This rotor drives two opposed iron vanes in the second stage of a vacuum pump, at 434 rpm, in an iron chamber of 254 mm bore and 90 mm length whose axis lies 26 mm from the shaft's. The shaft is 39.98 mm thick, with a 12 x 8 x 63 mm key that stands 3 mm out and brings up to 266 N·m; the vanes are 15.95 mm thick and slide in to 21 mm from the shaft's axis, but only to 33 mm over the middle 36 mm of their length, where springs start at 32 mm on four 8 x 65 mm pins, 8 mm either side of mid-length, that end at 89 mm. Oil arrives along the shaft and must get behind both vanes, with the surplus leaving into the chamber; 0.12 mm at the rim and 0.06 mm at each end should stay free, the rotor must be drawn off at overhaul, and 500 are needed a year.

The vanes need a slot right across, yet the two halves must hold together. The 16 mm slot is therefore interrupted in the middle by a hub, 64 mm across and 32 mm long, round the shaft. At this length tools reach the hub from both ends, so the rotor can be one piece.

Iron grows like the iron vanes and chamber. Continuously cast bar is turned to 201.76 mm and 89.88 mm long, which leaves the gaps asked for.

The key presses with 266,000 N·mm / 20 mm = 13,300 N on 51 x 3 mm, or 87 MPa, which iron bears in compression.

Pin seats go 8 mm into the hub and stop 4 mm short of the bore. At 7.98 mm they grip the pins.

A 56 mm recess, 12 mm deep, at each end leaves 8 mm round the shaft, where oil passes from one vane to the other. An 8 mm hole leads the surplus from one recess to the rim. Two M8 threads take a puller.

The model, in build123d:

```python
"""Low rotor."""

from math import cos, radians, sin
from build123d import *

BORE_D, ROTOR_D = 250, 198
LOW_BORE_D = 254
OFFSET = (BORE_D - ROTOR_D) / 2
LOW_ROTOR_D = LOW_BORE_D - 2 * OFFSET
SEAL_GAP, END_GAP = 0.12, 0.06  # cold: a rotor 50 K warmer than the body leaves 0.06 at the sealing line, of which play and run-out take 0.04
LOW_L = 90
TOP_TAP = (8, 18)
EDGE = 1
SLOT_W = 16
LOW_SHAFT_D = 40
KEY_W = 12
KEYWAY = 3.3
LOW_HUB_R, LOW_HUB_L, PULLER_HOLES = 32, 32, [(0, -60), (0, 60)]
BYPASS_D, BYPASS_DEPTH = 56, 12  # oil passes round the shaft from behind one low vane to the other
SPILL_D, SPILL_AT = 8, (17, 37.5)  # and what is too much spills into the chamber behind a vane
LOW_SPRINGS = (-8, 8)
LOW_PIN_R = 24
LOW_PIN_SEAT_D = 7.98
PITCH = {4: 0.7, 5: 0.8, 6: 1, 8: 1.25, 10: 1.5, 12: 1.75}
CUT = Mode.SUBTRACT


def polar(r, angle, centre=(0, 0)):
    return centre[0] + r * cos(radians(angle)), centre[1] + r * sin(radians(angle))


def radial(angle, z=0, centre=(0, 0)):
    """A plane through a piece's axis that looks outward at that angle."""
    return Plane((*centre, z), x_dir=(0, 0, 1), z_dir=(*polar(1, angle), 0))


LOW_ROTOR_L = LOW_L - 2 * END_GAP


def outline(corners):
    """A polygon; a third number rounds its corner."""
    clockwise = sum(a[0] * b[1] - a[1] * b[0] for a, b in zip(corners, corners[1:] + corners[:1])) < 0
    with BuildSketch() as sketch:
        Polygon(*[c[:2] for c in (corners[::-1] if clockwise else corners)], align=None)
        for corner in corners:
            if len(corner) == 3:
                fillet(sketch.vertices().sort_by_distance((*corner[:2], 0))[0], corner[2])
    return sketch.sketch


def oblong(u0, u1, v0, v1, r=0):
    return outline([(u, v, r) if r else (u, v) for u, v in ((u0, v0), (u1, v0), (u1, v1), (u0, v1))])


def prism(shape, z0, z1, on=Plane.XY, mode=Mode.ADD, taper=0):
    extrude(on.offset(z0) * shape, abs(z1 - z0), dir=on.z_dir * (1 if z1 > z0 else -1), taper=taper, mode=mode)


def rod(d, z0, z1, at=((0, 0),), on=Plane.XY, mode=Mode.ADD):
    with BuildSketch() as sketch:
        with Locations(*at):
            Circle(d / 2)
    prism(sketch.sketch, z0, z1, on, mode)


def drill(d, z0, z1, at=((0, 0),), on=Plane.XY):
    rod(d, z0, z1, at, on, CUT)


def tap_drill(d, pitch=None):
    return round(d - (pitch or PITCH[d]) + 0.001, 1)


def tap(d, depth, at=((0, 0),), on=Plane.XY, z=0, way=-1, pitch=None):
    """Blind tapped holes from the height z, drilled three pitches deeper than the thread."""
    with BuildPart(mode=Mode.PRIVATE) as holes:
        rod(d, z, z + way * depth, at, on)
        rod(tap_drill(d, pitch), z, z + way * (depth + 3 * (pitch or PITCH[d])), at, on)
    add(holes.part, mode=CUT)


def turned(profile, on=Plane.XY, mode=Mode.ADD):
    """A profile of (radius, height) revolved about the plane's normal."""
    revolve(on * (Plane.XZ * outline(profile)), Axis(on.origin, on.z_dir), mode=mode)


def eased_bore(d, z0, z1, edge=EDGE):
    """The profile of a bore with a chamfer at each mouth."""
    return [(d / 2 + edge, z0), (d / 2, z0 + edge), (d / 2, z1 - edge), (d / 2 + edge, z1)]


def keyed_bore(d, width, z0, z1):
    turned([(0, z0), *eased_bore(d, z0, z1), (0, z1)], mode=CUT)
    prism(oblong(-width / 2, width / 2, 0, d / 2 + KEYWAY), z0, z1, mode=CUT)


half = LOW_ROTOR_L / 2
with BuildPart() as rotor:
    rod(LOW_ROTOR_D - 2 * SEAL_GAP, -half, half)
    with BuildSketch(Plane.XZ):
        Rectangle(LOW_ROTOR_D, LOW_L)
        Rectangle(2 * LOW_HUB_R, LOW_HUB_L, mode=CUT)
    extrude(amount=SLOT_W / 2, both=True, mode=CUT)
    keyed_bore(LOW_SHAFT_D, KEY_W, BYPASS_DEPTH - half, half - BYPASS_DEPTH)
    for s in (-1, 1):
        drill(BYPASS_D, s * (half - BYPASS_DEPTH), s * half)
    drill(SPILL_D, 0, LOW_ROTOR_D / 2, [SPILL_AT], Plane.YZ)
    tap(*TOP_TAP, PULLER_HOLES, z=-half, way=1)
    drill(tap_drill(TOP_TAP[0]), -half, half, PULLER_HOLES)
    for angle in (0, 180):
        drill(LOW_PIN_SEAT_D, LOW_PIN_R, LOW_HUB_R, [(z, 0) for z in LOW_SPRINGS], radial(angle))

result = rotor.part
```
